- One bar of an open grille at the bow of a model airboat, used to push stranded boats.
- It stands between two horizontal rails, round tubes of 4 mm, whose axes are 121 mm apart and parallel. Both joints are soldered.
- In some places a 4 mm tube from behind, hollowed to fit a 4 mm bar, is soldered on 31 mm above the lower rail's axis, or a sloping one of 3.2 or 4 mm at 116 to 118 mm. One piece must serve in every place.
- Load: 2.5 N from ahead, at any height.
- Wet use; low mass far forward.
- 45,000 a year.

With 45,000 a year and one shape for all places, the cheapest good answer is drawn brass tube, sawn and notched alike at both ends.

The tubes from behind set the outside at 4 mm; the wall is 0.35 mm. The worst place is an upright with nothing behind it, loaded halfway: 2.5 × 121 / 4 = 76 N·mm on 3.4 mm³ is 22 MPa.

Each notch is a round saddle, 4.1 mm across, which leaves 0.05 mm all round the rail for solder to creep in. The saddle's ears stop 1 mm short of the rail's axis, so the piece is 119 mm long overall. The ears centre the upright on the rail in the jig and lengthen the soldered seam compared with a square end. Both notches point the same way, so either end may go up.

CAD program (FreeCAD, mm):

```python
"""Upright, lying along x: the lower rail's axis crosses it at x = 0, the upper one's at x = 121; both rails run along y."""

import FreeCAD as App
import Part
from FreeCAD import Vector

TUBE_D, SOLDER_GAP, NOTCH_EAR = 4, 0.05, 1
TUBE_WALL = 0.35  # hard drawn
GRILLE_TOP = 90
GRILLE_BOTTOM = -31

X, Y = Vector(1, 0, 0), Vector(0, 1, 0)

length = GRILLE_TOP - GRILLE_BOTTOM
start, end = NOTCH_EAR, length - NOTCH_EAR
size = TUBE_D + 2 * SOLDER_GAP

outer = Part.makeCylinder(TUBE_D / 2, end - start, Vector(start, 0, 0), X)
bore = Part.makeCylinder(TUBE_D / 2 - TUBE_WALL, end - start, Vector(start, 0, 0), X)
part = outer.cut(bore)
for x in (0, length):
    part = part.cut(Part.makeCylinder(size / 2, 24, Vector(x, -12, 0), Y))

result = part
Part.show(result)
```
